A coolant chamber needs a place to screw in its bleed screw. The seat is welded over a 12 mm hole in a flat 3.5 mm stainless wall. From the seat's outer face, the screw has an M8 x 1 thread down to 6 mm, then a 4.9 mm tip to 11.5 mm, with a 3.5 x 1 mm O-ring centred at 10.2 mm that must seal in a bore. Backing the screw out by 2.5 mm has to free that O-ring. The screw's 12 mm hexagon head tightens on the outer face, and a push-on dust cap with a 17 mm bore grips the outside. It sees water-glycol at 6.9 bar, 20.7 bar at worst, and 4,000 are needed a year.

The wall is too thin for the thread, so the seat stands 7 mm above it and carries the M8 x 1 thread in that height. It is turned from 316 bar, which welds to the stainless wall and resists the coolant.

Below the thread the hole stays 7 mm wide to a depth of 8.5 mm, then narrows through a short cone to a 5 mm sealing bore. The O-ring at 10.2 mm sits in that bore. Raised by 2.5 mm it lies at 7.7 mm, in the wide part, and liquid passes. The cone leads the O-ring back in without cutting it.

A spigot of 11.9 mm locates the seat in the 12 mm hole. It is 5 mm long, so it reaches 1.5 mm past the wall and gives the sealing bore its length. The outside is 17.5 mm, a light grip for the cap, and its 1 mm chamfer still leaves a 15.5 mm face under the screw's head.

The model, in CadQuery:

```python
"""Bleed seat. z = 0 is the wall's outside and z points away from the chamber; the seat's outer face, from which the screw's depths count, is at z = 7."""

import cadquery as cq

BLEED_D, BLEED_H = 17.5, 7
BLEED_SPIGOT = 12
BLEED_DEPTH = 5
VENT_THREAD, VENT_PITCH, VENT_TAP, VENT_FLOOR, VENT_BORE = 8, 1, 7, 8.5, 5  # M8 x 1, with PTFE paste, tightened to 3 N m
RING_LEAD = 0.8
RING_LEAD_L = 0.7


def vent_port(face, length):
    """The port for a bleed screw: the sealing bore with its lead-in, then the thread."""
    core, floor = VENT_THREAD - VENT_PITCH, face - VENT_FLOOR
    return (
        cq.Workplane("XZ")
        .moveTo(0, face - length)
        .lineTo(VENT_BORE / 2, face - length)
        .lineTo(VENT_BORE / 2, floor - RING_LEAD_L)
        .lineTo((VENT_BORE + RING_LEAD) / 2, floor)
        .lineTo(core / 2, floor)
        .lineTo(core / 2, face - VENT_TAP)
        .lineTo(VENT_THREAD / 2, face - VENT_TAP)
        .lineTo(VENT_THREAD / 2, face)
        .lineTo(0, face)
        .close()
        .revolve(360, (0, 0), (0, 1))
    )


head = cq.Workplane("XY").circle(BLEED_D / 2).extrude(BLEED_H).faces(">Z").edges().chamfer(1)
spigot = (
    cq.Workplane("XY")
    .circle((BLEED_SPIGOT - 0.1) / 2)
    .extrude(-BLEED_DEPTH)
    .faces("<Z")
    .edges()
    .chamfer(0.5)
)

result = head.union(spigot).cut(vent_port(BLEED_H, BLEED_H + BLEED_DEPTH))
```
